- Purpose: carries the guide rail under the outer side of a moving table. The table's main guide runs parallel to it, 296 mm away.
- Below: a flat machined bed, 40.1 x 700 mm, in a 9.53 mm aluminium deck. Datum: bed surface and the rail's centre line.
- Above: a size 15 rail, 15 mm wide and 660 mm long, with its seat 17.0 mm above the bed. Its eleven M4 screws stand every 60 mm, from -300 to +300 mm, and reach into threads in the deck.
- Guide blocks 34 mm wide pass 4.3 mm above the rail's seat.
- The rail must be straight, yet must be able to shift slightly sideways at assembly to follow the main guide.
- Load: 550 N down, from 30 kg at the table's edge, the table's share and the weld force.
- Dry, indoors; 200 a year.

The rail needs a straight seat at an exact height, and some freedom before it is tightened. A sawn 6061 flat bar, 38.1 x 19.05 mm and 680 mm long, fits the bed with 1 mm to spare at each side.

Its underside is routed by 0.5 mm, because bar stock isn't flat enough. The rail's seat is then routed at 17 mm. This leaves a shoulder 1.55 mm high along one side, and the rail is pushed against it to lie straight. The shoulder's top is at 18.55 mm, under the blocks, which pass at 21.3 mm.

Eleven plain 4.5 mm holes let the M4 rail screws through to the deck, so the same screws hold rail and riser. There are no dowels: the play in the holes lets both follow the main guide while the table is run along. Under one 61 mm block, 550 N gives 0.6 MPa on the seat.

CAD program (OpenSCAD, mm):

```openscad
// Riser.

$fn = 96;

CLEAR_4 = 4.5;
ALLOWANCE = 0.5;  // left on bar and profile, where guides lie, for the router to take
RAIL = 15;
RAIL_PITCH = 60;
RISER = [38.1, 680, 19.05];
SUPPORT_RAIL_L = 660;
RISER_SEAT = 17;
eps = 0.01;

function rail_holes(length) =
    let (count = floor((length - RAIL) / RAIL_PITCH))
    [for (k = [0 : count]) (k - count / 2) * RAIL_PITCH];

module holes(d, points, depth) {
    for (p = points)
        translate([p[0], p[1], -eps])
            cylinder(d = d, h = depth + 2 * eps);
}

top = RISER[2] - ALLOWANCE;

difference() {
    translate([-RISER[0] / 2, -RISER[1] / 2, 0])
        cube([RISER[0], RISER[1], top]);

    translate([-RAIL / 2, -RISER[1] / 2 - eps, RISER_SEAT])
        cube([RAIL / 2 + RISER[0] / 2 + eps, RISER[1] + 2 * eps, top - RISER_SEAT + eps]);

    holes(CLEAR_4, [for (y = rail_holes(SUPPORT_RAIL_L)) [0, y]], top);
}
```
